Sits on the lower end of the sliding shaft in a prosthetic foot's shock absorber. It stops the shaft from coming out, and ends its twist at 9° either way. Datum: the floor of a plastic liner above the washer; depths go down.
- Shaft end: hexagon of 17 mm with 2.2 mm corner radii, ending at 3.7 mm depth. Its corners point at the middles of the liner's grooves.
- Liner: 10.45 mm inside radius, with six grooves out to 14.05 mm. Their flanks are radial, 16.5° each side of the middle. Their corners are rounded: 1.1 mm at the mouths, 0.5 mm at the bottoms.
- An M14 screw in the shaft's end holds the washer. Its head is 17.5 mm across and 1.5 mm high.
- Nothing may reach deeper than 6.9 mm.
- Loads: 600 N up against the floor at rest; 28 N m at the end of the twist.
- 2,000 a year.

The liner's grooves leave 16.5° each side, and 9° of that is twist, so each of the six ears takes 7.5°. Ears and grooves both have radial flanks and meet face to face. Between its own roundings and the groove's, an ear bears on 1.9 × 6.5 mm. With 28 N m that is 28,000 / 6 / 12.4 = 376 N, or 30 MPa, which a plastic liner can take.

The washer is 6.5 mm thick, nearly all the depth there is. A hexagonal seat, 3.7 mm deep with 0.06 mm of play across flats, takes the torque, so the screw is never turned by it. From below, a counterbore sinks the screw's head flush. Between the two a web of 1.3 mm remains, which the screw clamps against the shaft's end.

I mill it from 7075-T6 square bar: outline and hexagon first, then the back. The ears' roots have a 1.1 mm radius.

The model, in CadQuery:

```python
"""Stop washer."""

import math
import cadquery as cq

LEAD_IN, SMALL_LEAD_IN = 0.5, 0.3
STOP_D = 20.6
STOP_T = 6.5
STOP_HOLE = 14.5
EARS, EAR_TIP, EAR_SPAN, EAR_R, EAR_ROOT_R = 6, 13.9, 7.5, 0.5, 1.1  # an ear's flanks are radial, EAR_SPAN degrees to each side of its middle
HEX_AF, HEX_R, HEX_DEPTH, HEX_PLAY = 17, 2.2, 3.7, 0.06
STOP_HEAD_D = 17.5
STOP_HEAD_H = 1.5


def polar(r, degrees):
    return r * math.cos(math.radians(degrees)), r * math.sin(math.radians(degrees))


def lobes(span, thickness):
    """The stop washer's outline: a hub with its ears."""
    hub_r, pitch = STOP_D / 2, 360 / EARS
    outline = cq.Workplane("XY").moveTo(*polar(hub_r, -span))
    for k in range(EARS):
        middle = k * pitch
        outline = (
            outline.lineTo(*polar(EAR_TIP, middle - span))
            .threePointArc(polar(EAR_TIP, middle), polar(EAR_TIP, middle + span))
            .lineTo(*polar(hub_r, middle + span))
            .threePointArc(polar(hub_r, middle + pitch / 2), polar(hub_r, middle + pitch - span))
        )
    body = outline.close().extrude(-thickness)
    for at, radius in ((EAR_TIP, EAR_R), (hub_r, EAR_ROOT_R)):
        body = (
            body.edges("|Z")
            .filter(lambda e: abs(math.hypot(e.Center().x, e.Center().y) - at) < 0.001)
            .fillet(radius)
        )
    return body


def hexagon(depth, more=0):
    """The shaft's end, or with play its seat in the stop washer; a corner lies under each ear."""
    return (
        cq.Workplane("XY")
        .polygon(EARS, (HEX_AF + more) / math.cos(math.pi / EARS))
        .extrude(-depth)
        .edges("|Z")
        .fillet(HEX_R + more / 2)
    )


washer = lobes(EAR_SPAN, STOP_T).cut(hexagon(HEX_DEPTH, HEX_PLAY))
seat_rim = washer.faces(">Z").val().innerWires()[0].Edges()
washer = washer.newObject(seat_rim).chamfer(SMALL_LEAD_IN)
washer = (
    washer.faces("<Z")
    .workplane(origin=(0, 0, -STOP_T))
    .cboreHole(STOP_HOLE, STOP_HEAD_D + LEAD_IN, STOP_HEAD_H)
)

result = washer
```
